A laboratory gripper lifts microplates by their two long sides. Each of its two fingers ends in a replaceable piece that touches the plate.

- Finger end: a flat tongue 6.5 mm wide and 3 mm thick, with one 2.4 mm hole on its middle line. The piece hangs under it.
- The gripping face lies in line with the tongue's inner side. It is a 1 mm rubber pad, 22 × 6 mm, stuck on.
- Plate: 85.48 mm wide, up to 0.2 kg. It must stay up if the grip force fails. A spring in the gripper then still keeps the jaws on it, with 1.4 N each.
- Nest under the plate: up to 79 mm wide and 8 mm high, so 3.2 mm of the plate's rim is free on each side.
- The jaws open 6.8 mm a side beyond contact with the plate.
- Grip force 14 N; accidental knock 50 N.
- The same piece should serve left and right.
- 600 a year; wiped clean, no rust.

A plate that must stay up without grip force needs something under it, so the tip is an L: a wall for the pad and a ledge below. The ledge reaches 2.5 mm past the pad. That is less than the 3.2 mm of free rim, so it passes the nest with 0.7 mm, and less than the 6.8 mm of opening, so it clears the plate by 4.3 mm on the way down.

The ledge is 1.5 mm thick and 22 mm long. A 50 N knock on its edge, 3.5 mm from the wall, gives 50 × 3.5 / 8.25 = 21 MPa, which is little for 6061-T6. A chamfer underneath thins its edge to 0.5 mm.

The wall stands 1 mm back from the finger's inner side, so the pad ends in line with it. The tip is milled from bar and left bare. Its one M2 thread sits in the middle of its length, so turned end for end it fits the other finger. Only that screw's clamping keeps it square, so a hard knock from the side can turn it.

CAD program (CadQuery, mm):

```python
"""Finger tip."""

import cadquery as cq

FINGER_T = 6.5
TIP_L = 22
TIP_H, TIP_LEDGE, LEDGE_T, LEDGE_CHAMFER, PAD_T = 8, 2.5, 1.5, 1, 1
TIP_WALL = PAD_T - FINGER_T / 2
SCREW_D, SCREW_DEPTH, PITCH = 2, 4, 0.4

edge = -FINGER_T / 2 - TIP_LEDGE

# Seen from its end.
tip_outline = [
    (FINGER_T / 2, -TIP_H),
    (FINGER_T / 2, 0),
    (TIP_WALL, 0),
    (TIP_WALL, LEDGE_T - TIP_H),
    (edge, LEDGE_T - TIP_H),
    (edge, LEDGE_CHAMFER - TIP_H),
    (edge + 2 * LEDGE_CHAMFER, -TIP_H),
]

tip = cq.Workplane("YZ").polyline(tip_outline).close().extrude(TIP_L / 2, both=True)

# The blind thread is drilled three pitches deeper.
tip = (
    tip.faces(">Z")
    .workplane(origin=(0, 0, 0))
    .cboreHole(SCREW_D - PITCH, SCREW_D, SCREW_DEPTH, SCREW_DEPTH + 3 * PITCH)
)

result = tip
```
